Three breakers and their cable terminals need a see-through guard that keeps fingers off 240 V while the toggles stay usable. It must come off alone.

x is from the middle, heights from the floor, depths forward from the mounting plate's face.
- Posts, M6, 88 deep: (±240, 465) and (±240, 650).
- Breakers at x = -160, 0, 160, height 600: fronts 86 deep, toggle frames 48 x 58 reaching 92.
- Guard up to height 675.
- The plate is 510 wide and ends at height 410. Below it the back wall lies 62 behind its face.
- Gland plate at 103.2, its front screw heads to 108.2; glands reach 70 deep.
- An earth bar reaches x = -242, lower edge at 315.
- Way out: forward past terminals at x = 235 (heights 166 to 214), then over a 150 high sill, through a 516 wide opening.
- Cooling air enters low; -20 to +50 °C.
- 500 a year.

Clear 2 mm polycarbonate, cut flat and bent hot, gives a flame-retardant guard without a mould.

The outline follows what it must pass. It is 512 mm wide down to height 310, just below the earth bar. From there it narrows to 416 mm at the foot, so that on its way out it clears the signal terminals by over 2 mm. Beside the mounting plate the sides end 5 mm from its face. Below the plate they run on to 5 mm from the back wall, because there the cables are open from the side.

The lower edge is at 109 mm, just over the gland plate's front screw heads. An 18 mm lip stiffens it, as the nearest screws are 356 mm higher, and ends 2 mm before the glands. At the foot of the sides up to 12 mm stays open to the cabinet's floor, which is to be tested with the probe.

Each toggle frame comes through a 51 x 61 mm window with 1.5 mm to spare all round. Air enters through 24 slots, 8 mm wide.

The model, in FreeCAD:

```python
"""Terminal guard. Over the breakers and the cables, down to the gland plate, with a window for each toggle; it comes off alone. Origin: the middle of its face, at height 392 and 90 deep; y points up, z forward."""

import math
import FreeCAD as App
import Part
from FreeCAD import Vector

DEPTH = 450
REAR_Y = DEPTH / 2
SHELL = 1.2
BACK_Y = REAR_Y - 2 * SHELL  # inner face of the back wall
RAIL_DEPTH = 60
PLATE_T = 2
PLATE_LOW = 410
PLATE_Y = BACK_Y - RAIL_DEPTH - PLATE_T
BAY = 160
BAYS = (-BAY, 0, BAY)
BREAKER_Z = 600
ESCUTCHEON = (48, 58, 6)
GUARD_W = 512
GUARD_T = 2
GUARD_LOW = 109
GUARD_STEP = 675
GUARD_GAP, GUARD_HOLE = 5, 8  # the guard ends so near the plate and the back wall: too narrow for a finger
GUARD_KNEE, GUARD_FOOT_W, GUARD_LIP = 310, 416, 18  # the terminal guard narrows from this height down, to pass the signal terminals
GUARD_VENT, GUARD_VENT_PITCH, GUARD_VENTS, GUARD_VENT_IN = (60, 8), 16, 24, 60
SHORT_POST = 88
SHORT_POSTS = [(s * x, z) for x, z in ((240, 465), (240, 650)) for s in (-1, 1)]


def window(x, y, width, height, radius):
    """A cutter through the guard's face, with rounded corners."""
    box = Part.makeBox(width, height, GUARD_T, Vector(x - width / 2, y - height / 2, -GUARD_T))
    return box.makeFillet(radius, [e for e in box.Edges if e.BoundBox.ZLength > GUARD_T / 2])


def guard_vents(y):
    """A row of slots through a guard's face, too narrow for a finger."""
    length, width = GUARD_VENT
    r, h = width / 2, (length - width) / 2
    slot = Part.Wire([
        Part.makeLine(Vector(r, -h, 0), Vector(r, h, 0)),
        Part.Arc(Vector(r, h, 0), Vector(0, h + r, 0), Vector(-r, h, 0)).toShape(),
        Part.makeLine(Vector(-r, h, 0), Vector(-r, -h, 0)),
        Part.Arc(Vector(-r, -h, 0), Vector(0, -h - r, 0), Vector(r, -h, 0)).toShape(),
    ])
    vent = Part.Face(slot).extrude(Vector(0, 0, -GUARD_T))
    first = -(GUARD_VENTS - 1) * GUARD_VENT_PITCH / 2
    return [vent.translated(Vector(first + i * GUARD_VENT_PITCH, y, 0)) for i in range(GUARD_VENTS)]


def guard_wall(start, end, depth):
    """A wall folded down from an edge of a guard's face, which lies to the left of the edge."""
    way, t = end - start, GUARD_T
    out = Vector(way.y, -way.x, 0).normalize()

    def at(u, v):
        return start + out * u + Vector(0, 0, v)

    def bend(radius):
        mid = radius * math.sqrt(0.5)
        return Part.Arc(at(0, radius - 2 * t), at(mid, mid - 2 * t), at(radius, -2 * t)).toShape()

    section = Part.Wire([
        Part.makeLine(at(-t, 0), at(0, 0)),
        bend(2 * t),
        Part.makeLine(at(2 * t, -2 * t), at(2 * t, -depth)),
        Part.makeLine(at(2 * t, -depth), at(t, -depth)),
        Part.makeLine(at(t, -depth), at(t, -2 * t)),
        bend(t),
        Part.makeLine(at(0, -t), at(-t, -t)),
        Part.makeLine(at(-t, -t), at(-t, 0)),
    ])
    return Part.Face(section).extrude(way)


middle, face, zone = (GUARD_LOW + GUARD_STEP) / 2, SHORT_POST + GUARD_T, 2 * GUARD_T
half = [(GUARD_FOOT_W / 2 - zone, GUARD_LOW + zone), (GUARD_W / 2 - zone, GUARD_KNEE), (GUARD_W / 2 - zone, GUARD_STEP)]
corners = [Vector(-x, z - middle, 0) for x, z in half[::-1]] + [Vector(x, z - middle, 0) for x, z in half]
reliefs = [(end - start).normalize() * (GUARD_T / 2) for start, end in zip(corners, corners[1:])]
folds = [(start + relief, end - relief) for start, end, relief in zip(corners, corners[1:], reliefs)]

points = [point for fold in folds for point in fold]
guard = Part.Face(Part.makePolygon(points + [points[0]])).extrude(Vector(0, 0, -GUARD_T))
walls = []
for start, end in folds:  # below the plate, its sides reach the back wall
    walls.append(guard_wall(start, end, GUARD_LIP if start.y == end.y else face + BACK_Y - PLATE_Y - GUARD_GAP))
guard = guard.fuse(walls).removeSplitter()

low = PLATE_LOW - GUARD_GAP - middle
guard = guard.cut(Part.makeBox(GUARD_W, GUARD_STEP - low, DEPTH + GUARD_GAP - face, Vector(-GUARD_W / 2, low, -DEPTH)))

cuts = [window(x, BREAKER_Z - middle, ESCUTCHEON[0] + 3, ESCUTCHEON[1] + 3, 4) for x in BAYS]
cuts += [Part.makeCylinder(GUARD_HOLE / 2, GUARD_T, Vector(x, z - middle, -GUARD_T)) for x, z in SHORT_POSTS]
cuts += guard_vents(GUARD_LOW + GUARD_VENT_IN - middle)

result = guard.cut(cuts).removeSplitter()
Part.show(result)
```
